The lower end of a syringe's glass barrel is a cut edge, close to a moving arm and to the operator's fingers. This part guards it.

- Barrel: 10.5 mm outside, 7.28 mm bore. The part stays on it for life.
- Plunger: its soft seal, 7.33 mm across, is pushed in from below after this part is on. A 6 mm rod then runs through.
- Arm: at the top of the stroke it comes within 1.75 mm of the glass's end, and may overrun by 0.2 mm. It must not touch.
- Drips of water-based reagent are possible.
- Quantity: 800 a year.

The gap to the arm is what limits this ring. A 1 mm lip covers the end of the glass and leaves 0.55 mm to the arm, even with the overrun.

The lip's bore is 7.5 mm. That hides the cut edge almost to the barrel's own bore, yet lets the 7.33 mm seal pass without scraping.

The socket above it is 10.6 mm wide and 2.3 mm deep. It leaves 0.1 mm on the diameter for glue, which holds the ring without stressing the glass.

The wall is only 0.5 mm at 11.6 mm outside, so the ring is metal: stainless 303, which also stands the drips. A rim 12.2 mm across and 1.2 mm high stiffens the lower end, and its outer edge is chamfered for the fingers. All of it is turned and parted off in one chucking, then tumbled.

The part in CadQuery (millimetres):

```python
"""Barrel ring."""

import cadquery as cq

BARREL_D = 10.5
BOND = 0.1
RING_D, RING_H, RING_LIP, RING_BORE, RING_FLANGE_D, RING_FLANGE_T = 11.6, 3.3, 1, 7.5, 12.2, 1.2

RING_PROFILE = [(0, 0), (RING_FLANGE_D - 1, 0), (RING_FLANGE_D, 0.5), (RING_FLANGE_D, RING_FLANGE_T), (RING_D, RING_FLANGE_T), (RING_D, RING_H - 0.15), (RING_D - 0.3, RING_H), (0, RING_H)]

result = (
    cq.Workplane("XZ")
    .polyline([(d / 2, z) for d, z in RING_PROFILE])
    .close()
    .revolve(360, (0, 0, 0), (0, 1, 0))
    .faces(">Z")
    .workplane(origin=(0, 0, RING_H))
    .cboreHole(RING_BORE, BARREL_D + BOND, RING_H - RING_LIP)
)
```
